This plate is the backbone of a quadcopter. It closes the arm joint from above and carries the electronics from nose to tail. Datum: craft centre, x right, y forward.

- Four arms, 30 mm wide, run at 47° to the x axis. Along each, 5 mm dowels stand at 36 and 74 mm, and M4 bolts come from below at 62 mm and at 86 mm, 8 mm either side. The joint ends at 96 mm.
- M3 stack screws: 30.5 mm square at the centre.
- M3 posts: (±50, ±88) and (±22, ±173).
- Video transmitter: M3, 30.5 mm square, centred at y = -108.
- Lead saddle: 3.4 mm holes at y = -80, x = ±17 and ±23.5.

Each dowel brings 1 kN in the plane of the plate. A live 50 V board stands just above, and nobody can hold a nut under it. Keep the cost low. We need 300 a year.

The plate must take dowel loads, insulate and cost little, so I rout it from 3 mm phenolic laminate. A dowel bears on 5 x 3 mm, which gives 67 MPa; that should be proved on a sample joint.

The eight dowel holes are reamed to 4.98 mm so that the dowels stay in this plate while the arms are set on. The bolt and stack holes are 5.4 and 4.2 mm, for press nuts, since no spanner gets under the board.

The outline follows the arms to 96 mm and then narrows to a strip 56 mm wide, which runs to y = ±178. That leaves 3.3 mm of sheet behind the end post holes. Four windows take out weight: at the nose, near the centre, under the transmitter and at the tail. The window nearest the nose leaves 13 mm rails on both sides.

The part in FreeCAD (millimetres):

```python
"""Middle plate. Clamps the arm roots from above and carries the electronics from nose to tail."""

import math
import FreeCAD as App
import Part
from FreeCAD import Vector

ARM_ANGLE = 47
PLATE_T = 3
CLEAR = {2: 2.2, 2.5: 2.7, 3: 3.4, 4: 4.5}
CLINCH_HOLE = {3: 4.2, 4: 5.4}
QUARTERS = [(1, 1), (-1, 1), (-1, -1), (1, -1)]
ARM_BOLTS = [(62, 0), (86, 8), (86, -8)]  # along and across the arm
ARM_DOWELS = [(36, 0), (74, 0)]
DOWEL_TIGHT = 4.98
INNER_POST, END_POST = (50, 88), (22, 173)
STACK = 30.5
CLAMP_R, CLAMP_HALF = 96, 15  # where the centre plates end on each arm
DECK_HALF = 28
DECK_WINDOWS = [(50, 26, 24), (142, 30, 28), (-148, 20, 28)]  # place along y, width, length
TIE_T = 1
SADDLE_Y = -80
SADDLE_HALF = 23
PEG_X = 17
VTX_Y = -108


def on_arm(along, across=0):
    """A place on the front right arm, in the frame's x and y."""
    c, s = math.cos(math.radians(ARM_ANGLE)), math.sin(math.radians(ARM_ANGLE))
    return along * c - across * s, along * s + across * c


def fourfold(*points):
    return [(sx * x, sy * y) for sx, sy in QUARTERS for x, y in points]


def flipped(points, sx=1, sy=1):
    return [(sx * x, sy * y) for x, y in points]


def both_sides(half):
    """A closed outline from its right half, given from nose to tail."""
    return half + flipped(half[::-1], sx=-1)


def rounded(points, radius):
    """A face through the points, with every corner rounded."""
    corners = [Vector(x, y, 0) for x, y in points]
    arcs = []
    for i, p in enumerate(corners):
        u = (corners[i - 1] - p).normalize()
        v = (corners[(i + 1) % len(corners)] - p).normalize()
        half_angle = u.getAngle(v) / 2
        setback = radius / math.tan(half_angle)
        middle = p + (u + v).normalize() * (radius / math.sin(half_angle) - radius)
        arcs.append((p + u * setback, middle, p + v * setback))
    edges = []
    for i, arc in enumerate(arcs):
        edges.append(Part.LineSegment(arcs[i - 1][2], arc[0]).toShape())
        edges.append(Part.Arc(*arc).toShape())
    return Part.Face(Part.Wire(edges))


def window(y, width, length):
    """A cutter for a window on the centre line, with rounded corners."""
    face = rounded([(sx * width / 2, y + sy * length / 2) for sx, sy in QUARTERS], 4)
    return face.extrude(Vector(0, 0, PLATE_T))


def holes(points, diameter):
    return [Part.makeCylinder(diameter / 2, PLATE_T, Vector(x, y, 0)) for x, y in points]


STACK_HOLES = fourfold((STACK / 2, STACK / 2))
BOLT_HOLES = fourfold(*(on_arm(*p) for p in ARM_BOLTS))
DOWEL_HOLES = fourfold(*(on_arm(*p) for p in ARM_DOWELS))
INNER_POSTS = fourfold(INNER_POST)
END_POSTS = fourfold(END_POST)
VTX_HOLES = [(x, y + VTX_Y) for x, y in STACK_HOLES]
SADDLE_HOLES = [(s * x, SADDLE_Y) for s in (1, -1) for x in (PEG_X, SADDLE_HALF + TIE_T / 2)]
CLAMP_END = [on_arm(CLAMP_R, CLAMP_HALF), on_arm(CLAMP_R, -CLAMP_HALF)]

end, shoulder = END_POST[1] + 5, INNER_POST[1] + 9
quarter = [(DECK_HALF, end), (DECK_HALF, shoulder + 15), (DECK_HALF + 12, shoulder), (INNER_POST[0] + 6, shoulder), on_arm(CLAMP_R, 6), CLAMP_END[1], on_arm(64, -CLAMP_HALF)]
plate = rounded(both_sides(quarter + flipped(quarter[::-1], sy=-1)), 5).extrude(Vector(0, 0, PLATE_T))

cutters = [window(y, width, length) for y, width, length in DECK_WINDOWS]
cutters.append(window(VTX_Y, 20, 20))
cutters += holes(BOLT_HOLES, CLINCH_HOLE[4])
cutters += holes(DOWEL_HOLES, DOWEL_TIGHT)
cutters += holes(STACK_HOLES, CLINCH_HOLE[3])
cutters += holes(INNER_POSTS + END_POSTS + VTX_HOLES + SADDLE_HOLES, CLEAR[3])

result = plate.cut(cutters)
Part.show(result)
```
